In a servo's third gear stage, this wheel takes about 0.45 N·m at stall from a hardened eight-tooth pinion (module 0.3, 25° pressure angle, shift +0.5) at 5.85 mm centres, for a reduction of 3.875. It passes the torque to a nine-tooth steel pinion on its own axis, whose teeth (2.25 mm root diameter, same module, angle and shift) are turned down to 2.87 mm over a 1.5 mm long seat, with a shoulder in front. The greased gear room has a radius of 5.0 mm and offers 2.0 mm between another wheel behind and a fixed plate ahead; 1,500 wheels are needed a year.

About 97 N acts on the teeth (0.45 N·m at 4.65 mm), so the wheel is 16MnCr5, turned, broached, hobbed and case hardened. Ratio and centres give 31 teeth, shifted in by 0.5, and a tip diameter of 9.6 mm. That clears the room by 0.2 mm.

I use the whole 1.5 mm of the seat as face width, which leaves 0.5 mm in total to the neighbours.

The bore copies the pinion's turned-down teeth. A plain press on so small a seat would have to hold the torque by friction, whereas here nine flanks carry it at about 125 MPa. The bore measures 2.85 mm across the tips, so a 0.02 mm press centres the wheel. A countersink at the front leads it on and makes room for most of the 0.2 mm corner radius at the pinion's shoulder. It is only 0.14 mm wide beyond the seat, so the wheel stops about 0.01 mm short of the shoulder, which harms neither the seam nor the gaps. The rear face ends flush with the seat, where laser spots keep the wheel on. Both sides of that seam must be masked before carburising, since spots on a case-hardened seam are apt to crack.

The part in CadQuery (millimetres):

```python
"""Upper wheel."""

import math
import cadquery as cq

CHAMFER = 0.15
MODULE, TOOTH_THINNING = 0.3, 0.01
THIRD = dict(pinion=8, wheel=31, angle=25, shift=0.5, relief=0.1, face=1.5)
LAST = dict(pinion=9, wheel=30, angle=25, shift=0.5, relief=0.1, face=4.2)
STUB_DEPTH, STUB_CLEAR = 0.3, 0.05  # the wheels are keyed on their pinions' teeth, turned down to this height


class Gear:
    def __init__(self, teeth, angle, shift, relief):
        self.teeth, self.angle, self.shift = teeth, angle, shift
        self.tip_d = MODULE * (teeth + 2 + 2 * shift) - relief
        self.root_d = MODULE * (teeth - 2.5 + 2 * shift)


def pair(stage):
    """The pinion and the wheel of a stage."""
    pinion = Gear(stage["pinion"], stage["angle"], stage["shift"], stage["relief"])
    wheel = Gear(stage["wheel"], stage["angle"], -stage["shift"], 0)
    return pinion, wheel


UPPER_WHEEL = pair(THIRD)[1]
UPPER_PINION = pair(LAST)[0]


def polar(r, degrees):
    return r * math.cos(math.radians(degrees)), r * math.sin(math.radians(degrees))


def tooth_gaps(gear, face):
    """The gaps of an involute gear that has a tooth on +X."""
    teeth, alpha = gear.teeth, math.radians(gear.angle)
    pitch_r = MODULE * teeth / 2
    base_r, root_r, top_r = pitch_r * math.cos(alpha), gear.root_d / 2, gear.tip_d / 2 + 0.01
    thickness = MODULE * (math.pi / 2 + 2 * gear.shift * math.tan(alpha)) - TOOTH_THINNING

    def half_gap(r):
        roll = math.acos(min(base_r / r, 1))
        return math.degrees(math.pi / teeth - thickness / (2 * pitch_r) - math.tan(alpha) + alpha + math.tan(roll) - roll)

    radii = [base_r + (top_r - base_r) * (k / 4) ** 1.5 for k in range(5)]
    upper = [polar(r, half_gap(r)) for r in radii]
    lower = [polar(r, -half_gap(r)) for r in reversed(radii)]
    gap = (
        cq.Workplane("XY")
        .moveTo(*polar(root_r, -half_gap(root_r)))
        .threePointArc((root_r, 0), polar(root_r, half_gap(root_r)))
        .lineTo(*upper[0])
        .spline(upper[1:], includeCurrent=True)
        .lineTo(top_r + MODULE, 0)
        .lineTo(*lower[0])
        .spline(lower[1:], includeCurrent=True)
        .close()
        .extrude(face)
        .val()
    )
    return cq.Workplane("XY").polarArray(0, 180 / teeth, 360, teeth).eachpoint(lambda loc: gap.moved(loc))


def stub_d(pinion):
    return pinion.root_d + 2 * STUB_DEPTH


def keyed_bore(pinion, face):
    """The hole of a wheel, in the shape of its pinion's turned-down teeth; it centres on their tips."""
    return (
        cq.Workplane("XY")
        .circle(stub_d(pinion) / 2)
        .extrude(face)
        .cut(tooth_gaps(pinion, face))
        .union(cq.Workplane("XY").circle(pinion.root_d / 2 + STUB_CLEAR).extrude(face))
    )


gear = UPPER_WHEEL
face = THIRD["face"]
pinion = UPPER_PINION

sink = stub_d(pinion) / 2 + CHAMFER
result = (
    cq.Workplane("XY")
    .circle(gear.tip_d / 2)
    .extrude(face)
    .faces(">Z")
    .workplane()
    .cskHole(pinion.root_d, 2 * sink, 90)
    .cut(keyed_bore(pinion, face))
    .cut(tooth_gaps(gear, face))
)
```
